The free end of a router's cross screw runs in a 6000 bearing, 26 mm outside and 8 mm wide, and this part holds that bearing in the gantry's side plate. The plate is 20 mm thick, with a 36 mm bore and three M4 threads, 10 mm deep, on a 45 mm circle. Measured from the plate's inner face, the bearing lies between 4 and 12 mm deep.

A 16 mm thread passes through toward the inside, where wood dust flies. A bought rubber cap with a barbed neck for a 26 mm bore and a 30 mm rim, 10 mm long, must close the opening. The carriage comes to 40 mm from the plate. The bearing carries only half the screw's weight, about 6 N, and must be free to slide as the screw warms by 0.2 mm. 300 a year.

Everything here is round about one axis, so I turn it from 6061 bar, with spigot and bearing seat cut in one chucking so that they run true to each other.

A plain 26 mm bore goes right through its 26 mm length. The bearing slides in it as the screw grows, and the same bore grips the dust cap's neck at the inner end, so no second diameter is needed. The spigot is 0.02 mm under 36 mm and 18 mm long, which keeps it inside the plate and leaves a 5 mm wall round the bearing.

The flange is 56 mm across and 8 mm thick. An M4 × 16 screw then has 8 mm of thread in the plate, and its head clears the cap's rim by 4 mm. Flange and cap stand 18 mm out, well short of the carriage.

The model, in FreeCAD:

```python
"""End housing."""

import math
import FreeCAD as App
import Part
from FreeCAD import Vector

CLEARANCE = {3: 3.4, 4: 4.5, 5: 5.5, 6: 6.6, 8: 9}
LEAD_IN = 0.5  # chamfer on bores and spigots
FIT = 0.02  # taken off a spigot
FLOAT_BEARING = (10, 26, 8)  # 6000
END_D, END_T, END_PCD = 56, 8, 45
END_SPIGOT = 36
END_SPIGOT_L = 18


def ring(d, angles):
    return [(d / 2 * math.cos(math.radians(a)), d / 2 * math.sin(math.radians(a))) for a in angles]


def clearance(m, depth, points):
    return [Part.makeCylinder(CLEARANCE[m] / 2, depth, Vector(*p)) for p in points]


END_POINTS = ring(END_PCD, (90, 210, 330))
END_HOLES = clearance(4, END_T, [(x, y, -END_T) for x, y in END_POINTS])


def turned(profile):
    """Makes a solid of revolution about z; the profile is (diameter, z)."""
    points = [Vector(d / 2, 0, z) for d, z in profile]
    half = Part.Face(Part.makePolygon(points + points[:1]))
    return half.revolve(Vector(0, 0, 0), Vector(0, 0, 1), 360)


spigot, seat, c = END_SPIGOT - FIT, FLOAT_BEARING[1], LEAD_IN
housing = turned([(seat, -END_T), (END_D - 2 * c, -END_T), (END_D, c - END_T), (END_D, 0), (spigot, 0), (spigot, END_SPIGOT_L - c),
                  (spigot - 2 * c, END_SPIGOT_L), (seat + 2 * c, END_SPIGOT_L), (seat, END_SPIGOT_L - c)])
housing = housing.cut(END_HOLES)

result = housing
Part.show(result)
```
